A rising cone slides six steel jaws 6 mm outward in this part, pushing it up with 621 N at 8 bar. Heights are from three spacers' tops at 60°, 180° and 300°, where M3 screws enter 7 mm; two 3 mm dowels enter 6 mm at 90° and 270°, all on a 19 mm radius. A 51.6 mm setting ring, bored 45.5 mm, turns round it up to 3.3 mm. Fully up, the cone (half-angle 40.6°) is 26 mm across at 13 mm and 10 mm at 22.3 mm. The jaws stand 60° apart from 30°, soles at 13 mm, feet 10.8 × 6.42 mm, necks 5.92 mm with 1 mm root radii. A 2.02 mm spring pin stands under each jaw at 21.5 mm radius, and an ejector's 2.8 mm peg slides at 0° and 16.5 mm, down to 17.2 mm. 300 a year; no reamer under 2 mm.

Opposite jaws share a line, so three T-slots cut right across serve all six, in one clamping with the pin holes. Each slot is 11 × 6.5 mm with a 6 mm neck, which leaves 0.08 mm of play in height and at the neck as cut, and 0.055 mm once anodised. The lips above are 6.5 mm thick, and their 1.1 mm chamfers clear the jaws' root radii.

I turn the rest from 7075-T6 and anodise it, since hardened steel slides in it. A 27 mm cavity clears the cone by 0.5 mm all round, then narrows at the cone's own angle to a 14 mm throat, so the metal between the slots stays deep. A 45.4 mm spigot, 3.5 mm high, guides the setting ring and leaves it 0.2 mm of end play.

The spring pins press 4.5 mm into 2 mm reamed seats. The peg gets a 3 mm hole, 9.5 mm deep, between two jaws.

The model, in CadQuery:

```python
"""Head."""

import cadquery as cq

JAWS = 6
SPREAD = 6
LIFT = 7  # stroke of the cone
SLOPE = SPREAD / LIFT  # of cone and ramps: a half-angle of 40.6 degrees
EDGE, BREAK = 0.3, 0.2  # lead-in chamfer, edge break
PITCH = {2.5: 0.45, 3: 0.5, 4: 0.7, 5: 0.8, 6: 1.0}  # ISO 261 coarse
BODY_D, BODY_H = 50, 38
TIE_R = 19
TIE_ANGLE = 60
TIE_M = 3
TIE_DEPTH = 8
BRIDGE_ANGLE = 90
BRIDGE_DEPTH = 6.5
RING_H, RING_PLAY, RING_END_PLAY = 9.3, 0.1, 0.2
PILOT_D = 45.5
TOP_Z = 70
SPIGOT_D, SPIGOT_H = PILOT_D - RING_PLAY, 3.5
HEAD_Z = BODY_H + RING_H + RING_END_PLAY - SPIGOT_H
HEAD_H = TOP_Z - HEAD_Z
SLOT_Z, SLOT_NECK, SLOT_W, SLOT_H, LIP_CHAMFER = 57, 6, 11, 6.5, 1.1
JAW_ANGLE = 30
CAVITY_D, CAVITY_DEPTH, THROAT_D = 27, 13.5, 14  # room for the cone
BRIDGE_HOLE, GUIDE_HOLE, GUIDE_DEPTH = 3.05, 3, 9.5  # slip fits
FINGER_X = 15.5
FINGER_PITCH = 6
PIN_D, PIN_R = 2, FINGER_X + FINGER_PITCH  # right under the closed jaw's outer screw hole, which guides pin and punch
PIN_DEPTH = 4.5
BLADE_PIN_R = 16.5


def outline(*corners):
    """A turned outline as (radius, z), from corners (diameter, z) or (diameter, z, chamfer)."""
    points = [cq.Vector(c[0] / 2, c[1]) for c in corners]
    path = []
    for k, (corner, at) in enumerate(zip(corners, points)):
        if len(corner) == 2:
            path.append(at)
        else:
            path += [at + (points[n % len(points)] - at).normalized() * corner[2] for n in (k - 1, k + 1)]
    return [(p.x, p.y) for p in path]


def core_depth(m, depth):
    """A blind thread is drilled three pitches deeper."""
    return depth + 3 * PITCH[m]


floor = SLOT_Z - HEAD_Z
roof = floor + SLOT_H
head = (
    cq.Workplane("XZ")
    .polyline(outline(
        (CAVITY_D, 0, EDGE), (CAVITY_D, CAVITY_DEPTH), (THROAT_D, CAVITY_DEPTH + (CAVITY_D - THROAT_D) / 2 / SLOPE), (THROAT_D, HEAD_H),
        (BODY_D, HEAD_H, EDGE), (BODY_D, SPIGOT_H, BREAK), (SPIGOT_D, SPIGOT_H), (SPIGOT_D, 0, EDGE)))
    .close()
    .revolve(360, (0, 0, 0), (0, 1, 0))
)

# Three T-slots right across
side = [(SLOT_W / 2, floor), (SLOT_W / 2, roof), (SLOT_NECK / 2 + LIP_CHAMFER, roof),
        (SLOT_NECK / 2, roof + LIP_CHAMFER), (SLOT_NECK / 2, HEAD_H)]
slot = (
    cq.Workplane("YZ")
    .polyline(side + [(-y, z) for y, z in reversed(side)])
    .close()
    .extrude(BODY_D, both=True)
)
for k in range(JAWS // 2):
    head = head.cut(slot.rotate((0, 0, 0), (0, 0, 1), JAW_ANGLE + k * 360 / JAWS))

head = (
    head.copyWorkplane(cq.Workplane("XY", origin=(0, 0, floor)))
    .polarArray(PIN_R, JAW_ANGLE, 360, JAWS)
    .cskHole(PIN_D, PIN_D + 2 * EDGE, 90, PIN_DEPTH)
)
head = (
    head.copyWorkplane(cq.Workplane("XY", origin=(0, 0, HEAD_H)))
    .pushPoints([(BLADE_PIN_R, 0)])
    .cskHole(GUIDE_HOLE, GUIDE_HOLE + 2 * EDGE, 90, GUIDE_DEPTH)
)
underside = cq.Workplane(cq.Plane(origin=(0, 0, 0), xDir=(1, 0, 0), normal=(0, 0, -1)))
head = (
    head.copyWorkplane(underside)
    .polarArray(TIE_R, TIE_ANGLE, 360, 3)
    .cskHole(TIE_M, TIE_M + 2 * BREAK, 90, TIE_DEPTH)
    .polarArray(TIE_R, TIE_ANGLE, 360, 3)
    .hole(TIE_M - PITCH[TIE_M], core_depth(TIE_M, TIE_DEPTH))
    .polarArray(TIE_R, BRIDGE_ANGLE, 360, 2)
    .cskHole(BRIDGE_HOLE, BRIDGE_HOLE + 2 * EDGE, 90, BRIDGE_DEPTH)
)

result = head
```
